This base carries a 196 kg welding robot. Datum: turning axis at floor level, y to the back, z up.

- Floor: four M16 anchors on a 370 mm square. An exchanged robot must return to its place.
- Reducer: fixed ring 168 mm across at z = 140, eight M12 on 130 mm from below. Its case, 200 mm across, turns above z = 146; the turret's skirt above z = 157.
- Cable sleeve: 65 mm through the middle, flange at z = 122, four M5 on 80 mm.
- Bottom plate: twelve M5 on 356 mm, clear of the floor. Cables coil 330 mm wide above it.
- Connector plate: 274 x 113 mm, at y = 297 from z = 5; M5 at x = 0 and ±128, z = 13 and 110.
- End-stop buffer: 24 mm core, M12, at y = 209, z = 120; 6.5 kN sideways.
- Turret: its stop lug sweeps above z = 125, from 193 mm off the axis outward. A 6 mm pin at x = 45, y = 203 holds it at zero.
- Grease: an 85 x 2 mm O-ring under the reducer's fixed ring keeps it in. Old grease leaves through the barrel's side at z = 131, behind an M12 plug.
- Earth: one M6 screw inside the connector box, within reach of its window.
- Lifting: four M12 eye bolts in the feet.

Loads: 1,350 N m turning, 3,000 N m tilting. IP54. 300 a year.

The base must be stiff and may be heavy, so it is sand cast in ductile iron. One core forms the cable room and the connector box behind it.

Tilting is worst over a corner, where it puts 3,000 / (0.37 x √2) = 5.7 kN on one anchor. Four gusseted feet take that into a barrel 380 mm across with walls of about 8 mm. Two reamed 12 mm holes beside the anchors let dowels put an exchanged robot back in place.

The deck is 18 mm thick under the reducer, where the M12 heads bear, and 10 mm further out, with ribs beneath. The reducer sits in a recess 3 mm deep that centres it. The deck's rim stops at z = 154, 3 mm under the turning skirt.

The buffer's core stands 8 mm deep in its boss, so the casting takes the side load and the screw only holds. The underside is relieved by 5 mm inside the feet, which keeps the bottom plate off the floor.

CAD program (build123d, mm):

```python
"""Base."""

from functools import cache
from math import acos, atan2, cos, degrees, hypot, pi, radians, sin, tan
from typing import NamedTuple
from build123d import *

TOP, SIDE, END = Plane.XY, Plane.YZ, Plane.ZX  # their (u, v, level) are (x, y, z), (y, z, x) and (z, x, y)
CUT = Mode.SUBTRACT
PITCH = {3: 0.5, 4: 0.7, 5: 0.8, 6: 1, 8: 1.25, 10: 1.5, 12: 1.75}
TAP_DRILL = {3: 2.5, 4: 3.3, 5: 4.2, 6: 5, 8: 6.8, 10: 8.5, 12: 10.2}
CLEARANCE = {3: 3.4, 4: 4.5, 5: 5.5, 6: 6.6, 8: 9, 10: 11, 12: 13.5}
COUNTERBORE = {3: 6, 4: 8, 5: 10, 6: 11, 8: 15, 10: 18, 12: 20}
DRILL_POINT = 140


class Holes(NamedTuple):
    """Drilled holes from level top to level floor; thread is the tapped depth, sink a countersink's diameter."""
    spots: list
    d: float
    top: float
    floor: float
    frame: Plane = TOP
    thread: float = 0
    flat: bool = False
    reamed: bool = False
    sink: float = 0
    point: float = DRILL_POINT


class Seat(NamedTuple):
    """A round machined seat; cored is the diameter that is open before it is cut."""
    d: float
    top: float
    floor: float
    frame: Plane = TOP
    cored: float = 0
    at: tuple = (0, 0)
    fit: bool = False


class Flat(NamedTuple):
    """A machined face or pocket inside an outline."""
    outline: list
    top: float
    floor: float
    frame: Plane = TOP


class Bolts(NamedTuple):
    """Screws that enter their threads at level face and bear at level head."""
    m: int
    length: int
    spots: list
    face: float
    head: float
    norm: str = "ISO4762"

    @property
    def way(self):
        return 1 if self.head >= self.face else -1

    @property
    def depth(self):
        return self.length - abs(self.head - self.face) + 2 * PITCH[self.m]

    def tapped(self, frame=TOP, through=0):
        thread = through + 2 * PITCH[self.m] if through else self.depth
        return Holes(self.spots, self.m, self.face, self.face - self.way * (thread + 2 * PITCH[self.m]), frame, thread)

    def clear(self, frame=TOP):
        return Holes(self.spots, CLEARANCE[self.m], self.head, self.face - self.way * 0.5, frame, sink=2.24 * self.m * (self.norm == "ISO10642"))

    def from_behind(self, frame=TOP):
        return Holes(self.spots, CLEARANCE[self.m], self.face, self.head + self.way * 0.5, frame)

    def sunk(self, top, frame=TOP):
        return Holes(self.spots, COUNTERBORE[self.m], top, self.head, frame, flat=True)

    def threads(self, origin=0):
        z = self.face - origin
        return [{"male": False, "d": self.m, "pitch": PITCH[self.m], "from": [u, v, z], "to": [u, v, z - self.way * self.depth]} for u, v in self.spots]

    def places(self):
        return [Location((u, v, self.head), (90 - 90 * self.way, 0, 0)) for u, v in self.spots]


def polar(r, angle, at=(0, 0)):
    return (at[0] + r * cos(radians(angle)), at[1] + r * sin(radians(angle)))


def ring(pcd, count, start=0, at=(0, 0)):
    return [polar(pcd / 2, start + 360 * k / count, at) for k in range(count)]


def grid(us, vs):
    return [(u, v) for u in us for v in vs]


def oblong(u0, u1, v0, v1, r):
    """An outline is a list of circles (u, v, r) that it wraps anticlockwise; a negative r is a hollow."""
    return [(u0 + r, v0 + r, r), (u1 - r, v0 + r, r), (u1 - r, v1 - r, r), (u0 + r, v1 - r, r)]


def corners(points):
    """The outline of an anticlockwise polygon whose corners (u, v, r) are rounded."""
    circles = []
    for before, (u, v, r), after in zip(points[-1:] + points[:-1], points, points[1:] + points[:1]):
        a, b = ((Vector(p[:2]) - Vector(u, v)).normalized() for p in (before, after))
        centre = Vector(u, v) + (a + b).normalized() * (r / sin(acos(a.dot(b)) / 2))
        circles.append((centre.X, centre.Y, r if b.cross(a).Z > 0 else -r))
    return circles


def arcs(outline, inset=0):
    """Start, middle and end of each arc of an outline, and its radius."""
    normals = [atan2(b[1] - a[1], b[0] - a[0]) - acos((a[2] - b[2]) / hypot(b[0] - a[0], b[1] - a[1])) for a, b in zip(outline, outline[1:] + outline[:1])]
    found = []
    for k, (u, v, r) in enumerate(outline):
        sweep = (normals[k] - normals[k - 1]) % (2 * pi) - 2 * pi * (r < 0)
        found.append((*(polar(r - inset, degrees(normals[k - 1] + f * sweep), (u, v)) for f in (0, 0.5, 1)), r - inset))
    return found


def sketch(outline, inset=0):
    bends = arcs(outline, inset)
    with BuildSketch() as shape:
        with BuildLine():
            for (start, middle, end, r), following in zip(bends, bends[1:] + bends[:1]):
                if r:
                    ThreePointArc(start, middle, end)
                Line(end, following[0])
        make_face()
    return shape.face()


def polygon(points):
    with BuildSketch() as shape:
        with BuildLine():
            Polyline(*points, close=True)
        make_face()
    return shape.face()


def pad(frame, face, a, b, mode=Mode.ADD):
    extrude(frame.offset(a) * face, b - a, dir=frame.z_dir, mode=mode)


def boss(frame, d, a, b, at=(0, 0), mode=Mode.ADD):
    with Locations(frame.location * Pos(*at, (a + b) / 2)):
        Cylinder(d / 2, abs(b - a), mode=mode)


def spin(frame, face, mode=Mode.ADD):
    """Revolves a half section (radius, level) about the frame's axis."""
    revolve(frame.location * (Plane.XZ * face), Axis(frame.origin, frame.z_dir), mode=mode)


def slab(frame, outline, a, b, edges=(0, 0), draft=1.2, parting=0):
    """A cast body from level a to level b that narrows away from the parting; edges are the radii round its two ends."""
    widest = min(max(parting, a), b)
    with BuildPart() as part:
        loft([frame.offset(z) * sketch(outline, abs(z - widest) * tan(radians(draft))) for z in sorted({a, widest, b})], ruled=True)
        for end, radius in zip((0, -1), edges):
            if radius:
                fillet(part.faces().sort_by(Axis(frame.origin, frame.z_dir))[end].edges(), radius)
    return part.part


def machine(*cuts):
    """Takes flats, seats and holes out of the part that is being built."""
    tools = []
    for cut in cuts:
        way, deep = (1 if cut.top > cut.floor else -1), abs(cut.top - cut.floor)
        if isinstance(cut, Flat):
            tools.append(extrude(cut.frame.offset(cut.floor) * sketch(cut.outline), deep + 0.5, dir=cut.frame.z_dir * way, mode=Mode.PRIVATE))
            continue
        r = cut.d / 2
        if isinstance(cut, Seat):
            spots, wall = [cut.at], [(r + 0.7, -0.2), (r, 0.5), (r, deep), (0, deep)] if cut.fit else [(r, -0.5), (r, deep), (0, deep)]
        else:
            core = TAP_DRILL[cut.d] / 2 if cut.thread else r - 0.1 * cut.reamed
            full = cut.thread or cut.reamed * (deep - 1)
            spots, wall = cut.spots, [(cut.sink / 2 + 0.2, -0.2), (r, cut.sink / 2 - r)] if cut.sink else [(r, -0.2)]
            wall += [(r, full), (core, full)] if full else []
            wall += [(core, deep), (0, deep + (0 if cut.flat else core / tan(radians(cut.point / 2))))]
        tool = revolve(Plane.XZ * polygon([(x, -way * z) for x, z in [(0, wall[0][1]), *wall]]), Axis.Z, mode=Mode.PRIVATE)
        tools += [cut.frame.location * Pos(u, v, cut.top) * tool for u, v in spots]
    add(tools, mode=CUT)


class Cycloid(NamedTuple):
    """A two-stage cycloidal reducer: diameters, then levels along its axis from the output face to the motor's side."""
    carrier: float
    body: float
    flange: float
    spigot: float
    bore: float
    face: float
    heads: float
    seat: float
    end: float


J1_UNIT = Cycloid(168, 200, 250, 200, 84, 140, 165, 188, 208)
STOCK = 3  # on cast faces that are machined
PLATE = 5  # the connector plate's thickness
GASKET_GAP = 1
CORD_GAP = 1.55
CORD_ROOM = 2.6
CARRIER_RINGS = {"J1": 85, "J2": 72, "J3": 50}  # bores, inside the screw circles
BASE_R, BASE_TOP, BASE_RELIEF, DECK_UNDER = 190, 154, 5, 122
FOOT_REACH, FOOT_TOP, ANCHOR_SQUARE = 214, 22, 370
PANEL_FACE, PANEL_HALF, PANEL_TOP = 297, 140, 118
PANEL_OUTSIDE = PANEL_FACE + GASKET_GAP + PLATE
PANEL_OPENING = oblong(20, 103, 14 - PANEL_HALF, PANEL_HALF - 14, 8)
EARTH_AT, EARTH_FACE = (93, 116), 250
J1_STOP_AT, J1_STOP_FACE = (0, 209), 120
DRAIN_ANGLE, DRAIN_R, DRAIN_Z = 22.5, 38.5, 131
DRAIN_SIDE = Plane(Rot(0, 0, DRAIN_ANGLE) * SIDE.location)
BUFFERS = {"J1": (24, 40, 22, 8), "J2": (24, 34, 19, 12), "J3": (22, 30, 18, 8)}
J1_GAUGE = (45, 203)
BOTTOM_SCREWS = Bolts(5, 10, ring(356, 12, 15), BASE_RELIEF + GASKET_GAP, BASE_RELIEF - 1.5, "ISO7380")
PANEL_SCREWS = Bolts(5, 12, grid((13, 110), (-128, 0, 128)), PANEL_FACE, PANEL_OUTSIDE, "ISO7380")
LUG = 0.8  # one ring terminal under each earth screw and its captive serrated washer, on a bare face
EARTH_SCREW = Bolts(6, 12, [EARTH_AT], EARTH_FACE, EARTH_FACE + LUG, "DIN6900")
SLEEVE_SCREWS = Bolts(5, 12, ring(80, 4, 45), DECK_UNDER, DECK_UNDER - 4)
J1_STOP_SCREW = Bolts(12, 45, [J1_STOP_AT], J1_STOP_FACE - BUFFERS["J1"][3], J1_STOP_FACE + BUFFERS["J1"][2])
J1_CARRIER_SCREWS = Bolts(12, 35, ring(130, 8), J1_UNIT.face, DECK_UNDER)


def ring_seat(bore, face, way, frame=TOP, cored=0, at=(0, 0)):
    """The recess for an O-ring in a face that looks the given way."""
    return Seat(bore + 2 * CORD_ROOM, face, face - way * CORD_GAP, frame, cored, at)


def buffer_seats(axis, bolts, frame=TOP):
    d, _, _, deep = BUFFERS[axis]
    return Holes(bolts.spots, d, bolts.face + bolts.way * deep, bolts.face, frame, flat=True)


ANCHORS = grid(*[(-ANCHOR_SQUARE / 2, ANCHOR_SQUARE / 2)] * 2)
LIFTING_EYES = grid((-167, 167), (-155, 155))  # M12 for DIN 580 eye bolts, which lift the folded robot
BASE_CUTS = {
    "feet": Flat(oblong(-220, 220, -220, 220, 2), -STOCK, 0),
    "relief": Seat(392, 0, BASE_RELIEF, cored=330),
    "gasket seat": Seat(376, BASE_RELIEF, BOTTOM_SCREWS.face, cored=330),
    "deck under": Seat(170, DECK_UNDER - STOCK, DECK_UNDER, cored=56),
    "anchors": Holes(ANCHORS, 18, 0, FOOT_TOP + 1),  # for M16 anchors
    "dowels": Holes([(-160, 190), (160, -190)], 12, 0, FOOT_TOP - 6, reamed=True),  # 12 H7
    "bottom screws": BOTTOM_SCREWS.tapped(),
    "sleeve screws": SLEEVE_SCREWS.tapped(),
    "deck": Seat(200, J1_UNIT.face + 3 + STOCK, J1_UNIT.face + 3, cored=56),
    "carrier seat": Seat(J1_UNIT.carrier, J1_UNIT.face + 3, J1_UNIT.face, cored=56, fit=True),
    "carrier ring": ring_seat(CARRIER_RINGS["J1"], J1_UNIT.face, 1, cored=56),
    "sleeve bore": Seat(65, J1_UNIT.face - CORD_GAP, DECK_UNDER - 1, cored=56, fit=True),
    "carrier screws": J1_CARRIER_SCREWS.from_behind(),
    "anchor faces": Holes(ANCHORS, 32, FOOT_TOP, FOOT_TOP - 1.5, flat=True),
    "eye faces": Holes(LIFTING_EYES, 32, FOOT_TOP, FOOT_TOP - 1.5, flat=True),
    "eye threads": Holes(LIFTING_EYES, 12, 0, FOOT_TOP + 8, thread=FOOT_TOP + 4),
    "stop face": Holes([J1_STOP_AT], 41, J1_STOP_FACE + 2, J1_STOP_FACE, flat=True),
    "stop seat": buffer_seats("J1", J1_STOP_SCREW),
    "stop screw": J1_STOP_SCREW.tapped(through=16),
    "gauge hole": Holes([J1_GAUGE], 6, PANEL_TOP + 5, PANEL_TOP - 4, reamed=True),
    "panel": Flat(oblong(0, PANEL_TOP + 5, -PANEL_HALF - 5, PANEL_HALF + 5, 2), PANEL_FACE + STOCK + 2, PANEL_FACE, END),
    "window": Flat(PANEL_OPENING, PANEL_FACE, PANEL_FACE - 12, END),
    "panel screws": PANEL_SCREWS.tapped(END),
    "earth face": Holes([EARTH_AT], 18, EARTH_FACE + STOCK, EARTH_FACE, END, flat=True),
    "earth screw": EARTH_SCREW.tapped(END),
    "drain mouth": Holes([polar(DRAIN_R, DRAIN_ANGLE)], 6, J1_UNIT.face - CORD_GAP, DRAIN_Z),
    "drain plug": Holes([(0, DRAIN_Z)], 13, BASE_R - 3, BASE_R - 9, DRAIN_SIDE, point=118),
    "drain": Holes([(0, DRAIN_Z)], 12, BASE_R - 9, DRAIN_R + 1, DRAIN_SIDE, thread=18, point=118),
}


@cache
def base_skin():
    deck = J1_UNIT.face
    foot = corners([(140, 62, 4), (FOOT_REACH, 148, 10), (FOOT_REACH, FOOT_REACH, 36), (148, FOOT_REACH, 10), (62, 140, 4)])
    with BuildPart() as part:
        spin(TOP, sketch(corners([(0, 2, 0), (BASE_R - 0.5, 2, 0), (BASE_R, BASE_RELIEF, 0), (BASE_R - 4, BASE_TOP, 2), (175, BASE_TOP, 3), (171, deck, 5),
                                  (97, deck, 2), (95, deck + 3 + STOCK, 0), (0, deck + 3 + STOCK, 0)])))
        gussets = [loft([TOP.offset(FOOT_TOP - 2) * sketch([(*(148, 81.5)[::s], 5), (*(203.5, 146)[::s], 5)]),
                         TOP.offset(60) * sketch([(*(148, 81.5)[::s], 3.5), (*(153.55, 87.95)[::s], 3.5)])], ruled=True, mode=Mode.PRIVATE) for s in (1, -1)]
        with PolarLocations(0, 4):
            add([slab(TOP, foot, -STOCK, FOOT_TOP, (0, 1), draft=1.5, parting=BASE_RELIEF), *gussets])
        add(slab(TOP, oblong(-PANEL_HALF, PANEL_HALF, 100, PANEL_FACE + STOCK + 2, 8), BASE_RELIEF, PANEL_TOP, (0, 3)))  # connector box
        with Locations((*J1_STOP_AT, J1_STOP_FACE - 1)):
            Cone(20.5, 20, 6)
        with Locations((*J1_GAUGE, PANEL_TOP + 2)):
            Cone(9, 8, 6)
    return part.part


@cache
def base_room():
    with BuildPart() as part:
        spin(TOP, sketch(corners([(0, -5, 0), (194, -5, 0), (193, 2.5, 0), (169, 2.5, 0), (169, 20, 3), (181.5, 28, 5), (178.5, 130, 10), (90, 130, 5),
                                  (82, DECK_UNDER - STOCK, 0), (29, DECK_UNDER - STOCK, 0), (28, 149, 0), (0, 149, 0)])))
        pad(END, sketch(oblong(13, 110, 9 - PANEL_HALF, PANEL_HALF - 9, 8)), 112, PANEL_FACE - 11)
        pad(END, sketch(PANEL_OPENING, STOCK), PANEL_FACE - 16, PANEL_FACE + 8)
        pad(DRAIN_SIDE, sketch(oblong(-11, 11, DRAIN_Z - 11, J1_UNIT.face, 8)), 78, BASE_R - 4, CUT)
        pad(END, sketch([(*EARTH_AT, 8), (112, 133, 14)]), EARTH_FACE - 24, EARTH_FACE - 1, CUT)
        boss(END, 15, EARTH_FACE - 2, EARTH_FACE + STOCK, EARTH_AT, CUT)
        boss(TOP, 38, J1_STOP_SCREW.face - 16, J1_STOP_FACE, J1_STOP_AT, CUT)
        for angle in (30, 150, 210, 270, 330):  # ribs under the deck
            pad(Plane.XZ.rotated((0, 0, angle)), polygon([(92, 131), (186, 80), (186, 131)]), -4, 4, CUT)
    return part.part


with BuildPart() as part:
    add(base_skin())
    add(base_room(), mode=CUT)
    machine(*BASE_CUTS.values())

result = part.part
```
